- Holds two slot sensors over a moving vane, and shifts by hand 3 mm each way to set a lifter's reference height.
- Datum: the M3 lock screw at mid travel, and the lift axis 12 mm beside it. Forward positive.
- Body: a pocket 16.5 mm wide over the lift axis, floor 13 mm up; a ledge 16 mm up under the lock screw.
- Sensors: 13.4 × 6 × 16 mm, tops 33 mm up, beams at −19.5 and +2 mm. Two M2.5 screws, 8 mm apart and 30 mm up, pass through both.
- Vane: 0.91 mm thick, its top 22 mm up.
- Trim screw: M4, 23 mm from the lift axis, 22.5 mm up. Its head pulls rearward from −10.5 mm against a 5.8 mm spring that ends at −15.3 mm, with 5 to 17 N.
- The lock screw must also end the travel. Tightened, it holds the bracket against the spring with over 150 N. Its washer is 9 mm wide and lies on a clamp plate 0.61 mm thick.
- 400 a year.

Both beams must move together, so the sensors are bolted to the two faces of one block. At 15.5 mm thick, plus half a sensor each side, it sets the beams 21.5 mm apart. The block is 16.3 mm wide and slides in the pocket with 0.1 mm a side. A tunnel 4.5 mm wide, reaching 24 mm above the lift axis, lets the vane through.

An arm on the ledge carries the lock screw's slot. Its lowest 3 mm are only 9 mm long, so the 3 mm screw stops the bracket after 3 mm either way. Beside the arm a foot 4.8 mm thick lies between the spring and the trim screw's head.

It is milled from 6061-T6 and anodised: a sheet part would need several bends to hold the sensor spacing, slide and foot in line. The top is cut down to 29 mm beside the block to make room for the lock washer.

The part in build123d (millimetres):

```python
"""Sensor bracket. The origin is on the lift axis, 110 mm behind the lock screw at mid travel; x points to the lock screw's side, y forward, z up."""

from build123d import *

CLEAR = {2: 2.4, 2.5: 2.9, 3: 3.4, 4: 4.5}  # clearance holes
TRIM = 3
BOX = 56
LEDGE_Z = 16
BLOCK_Y, BLOCK_Z, BLOCK_WIDE = (93.5, 109), (13.5, 33), 16.3
TUNNEL_WIDE, TUNNEL_Z = 4.5, 24
ARM_X, ARM_Y, ARM_TOP_Z, ARM_CORNER, STEP_X = (7.5, 16), (94.7, 126), 29, 1.5, 7
FOOT_END_X, FOOT_END_Y, FOOT_CORNER = 28, 99.5, 5
LOCK_X = 12
LOCK_Y = 110
LOCK_SLOT = 4.4
LOCK_SLOT_Y = (104.5, 121)
TRIM_STOP_HIGH = 3                          # the bottom of the lock screw's slot is shorter, and ends the trim both ways
THUMB_X = 23
THUMB_Z = 22.5
THUMB_THREAD = 4
SENSOR_HOLES = 8
SENSOR_HOLE_Z = 30
TRIM_STOP_Y = (LOCK_Y - TRIM - 3 / 2, LOCK_Y + TRIM + 3 / 2)

low = (Align.CENTER, Align.MIN, Align.MIN)
with BuildPart() as bracket:
    with Locations((0, BLOCK_Y[0], BLOCK_Z[0])):
        Box(BLOCK_WIDE, BLOCK_Y[1] - BLOCK_Y[0], BLOCK_Z[1] - BLOCK_Z[0], align=low)
    with Locations((ARM_X[0], ARM_Y[0], LEDGE_Z)):
        Box(ARM_X[1] - ARM_X[0], ARM_Y[1] - ARM_Y[0], ARM_TOP_Z - LEDGE_Z, align=Align.MIN)
    fillet(bracket.edges().filter_by(Axis.Z).group_by(Axis.Y)[-1], ARM_CORNER)
    # Foot under the thumbscrew
    with BuildSketch(Plane.XZ.offset(-FOOT_END_Y)) as foot:
        with Locations((ARM_X[1], LEDGE_Z)):
            Rectangle(FOOT_END_X - ARM_X[1], ARM_TOP_Z - LEDGE_Z, align=Align.MIN)
        fillet(foot.vertices().group_by(Axis.X)[-1], FOOT_CORNER)
        with Locations((THUMB_X, THUMB_Z)):
            Circle((THUMB_THREAD + 0.3) / 2, mode=Mode.SUBTRACT)
    extrude(amount=FOOT_END_Y - ARM_Y[0])
    # Room for the lock screw's washer
    with Locations((STEP_X, BLOCK_Y[0], ARM_TOP_Z)):
        Box(BOX, BOX, BOX, align=Align.MIN, mode=Mode.SUBTRACT)
    # Tunnel for the flag
    with Locations((0, BLOCK_Y[0], 0)):
        Box(TUNNEL_WIDE, BOX, TUNNEL_Z, align=low, mode=Mode.SUBTRACT)
    # Slot for the lock screw, and the shorter one under it whose ends are the trim's stops
    for ends, floor in ((LOCK_SLOT_Y, LEDGE_Z + TRIM_STOP_HIGH), (TRIM_STOP_Y, 0)):
        with BuildSketch(Plane.XY.offset(floor)), Locations((LOCK_X, sum(ends) / 2)):
            SlotOverall(ends[1] - ends[0], LOCK_SLOT, rotation=90)
        extrude(amount=BOX, mode=Mode.SUBTRACT)
    with Locations(Plane.XZ.offset(-BLOCK_Y[1])), Locations((0, SENSOR_HOLE_Z)), GridLocations(SENSOR_HOLES, 0, 2, 1):
        Hole(CLEAR[2.5] / 2)

result = bracket.part
```
